- Holds a motor's front ball bearing in its bracket, so that the shaft can't be pushed inward.
- Datum: the rear face of the bearing's outer ring. The ring is 62 mm across, and its face is flat from 53 to 60 mm.
- The bracket's face lies 0.3 mm lower than the ring's.
- Three M5 screws arrive from the front on a 71 mm circle, 120° apart. Nobody can reach their far ends; the tips may stand 5.5 mm behind the datum.
- The inner ring, 40 mm across, and a 37 mm shaft collar turn inside.
- Copper windings begin 6.7 mm behind the datum at 40.7 mm radius, and slope to 4.5 mm at 52 mm radius; keep 2.5 mm of air.
- Thrust: 490 N. Oil-free, warm, vibrating.
- 6,000 a year.

The screws can only be turned from the front, so the plate itself must be their nut: three M5 threads through 4 mm of steel, five turns each.

It is a flat ring, 80 mm outside and 54 mm inside. The bore leaves the inner ring free and puts the plate on the outer ring alone. The 0.3 mm step below makes sure that it clamps the bearing and not the bracket.

Thrust is small beside the clamp force. At 2.5 N m each screw pulls about 2,500 N, with a lever of 5.5 mm to the bearing's edge. The ring then carries 7,500 x 5.5 / 2π = 6,600 N mm, about 310 MPa through a threaded hole. That calls for S355, and is why the torque is kept low.

At 4 mm thick the rim stays 2.8 mm from the copper. A compound die blanks ring and bore in one stroke; the threads are then drilled and tapped in a jig.

The model, in FreeCAD:

```python
"""Bearing keeper. Bears on the front bearing's outer ring alone and clamps it; its screws are tightened to 2.5 N m"""

import FreeCAD as App
import Part
from FreeCAD import Vector
from math import cos, radians, sin

KEEPER_CIRCLE = 71
KEEPER_D = 80
KEEPER_BORE = 54
KEEPER_T = 4


def polar(radius, angle):
    return radius * cos(radians(angle)), radius * sin(radians(angle))


def circle_of(diameter, count, start=0):
    """Evenly spaced places on a pitch circle."""
    return [polar(diameter / 2, start + 360 * k / count) for k in range(count)]


KEEPER_SCREWS = circle_of(KEEPER_CIRCLE, 3)

keeper = Part.makeCylinder(KEEPER_D / 2, KEEPER_T)
keeper = keeper.cut(Part.makeCylinder(KEEPER_BORE / 2, KEEPER_T + 2, Vector(0, 0, -1)))
for x, y in KEEPER_SCREWS:
    keeper = keeper.cut(Part.makeCylinder(5 / 2, KEEPER_T + 2, Vector(x, y, -1)))

result = keeper
Part.show(result)
```
